- Ends the downward travel of a sprung wheel unit when its robot is lifted off the floor.
- Sits round a hardened, ground 16 mm rod that stands on a steel floor plate. The plate's upper face is the datum.
- The moving bush above it is 28 mm in outside diameter. Its lower end is at 35 mm at ride height and must stop 10 mm lower.
- A rubber washer, 3 mm thick, lies between the two.
- Load: about 140 N downward, with a knock as the wheel drops.
- It must not creep up the rod as the robot shakes.
- 1,200 pieces a year, used indoors.

The stop height follows from the stack: 35 - 10 - 3 = 22 mm of sleeve. It stands on the floor plate, so the load passes straight down and needs no grip on the rod.

A 28 mm outside matches the bush, so the washer is supported over its whole face. The ring's area is 408 mm², and 140 N makes 0.3 MPa. Aluminium bar is ample and quick to turn: faced, drilled through and tumbled.

The bore is 16.25 mm, which slides over the ground rod without scoring it. One M4 cross hole, 7 mm below the top, takes a set screw that only keeps the sleeve from creeping upward.

CAD program (CadQuery, mm):

```python
"""Stop sleeve."""

import cadquery as cq

CLEARANCE = 25
FLOOR_T = 8
FLOOR_Z = CLEARANCE + FLOOR_T
DROOP = 10
PAD_TOP = 132
BUSH_L = 70
BUSH_FLANGE_T = 6
WASHER_T = 3
SLEEVE_D = 28
SLEEVE_BORE = 16.25
SPRING_Z = PAD_TOP + BUSH_FLANGE_T
SLEEVE_L = SPRING_Z - BUSH_L - DROOP - WASHER_T - FLOOR_Z

SLEEVE_SCREW = (0, 0, SLEEVE_L - 7)


def tube(outside, inside, length):
    return cq.Workplane("XY").circle(outside / 2).circle(inside / 2).extrude(length)


screw_hole = cq.Workplane("YZ", origin=SLEEVE_SCREW).circle(4 / 2).extrude(SLEEVE_D)

sleeve = tube(SLEEVE_D, SLEEVE_BORE, SLEEVE_L).cut(screw_hole)

result = sleeve
```
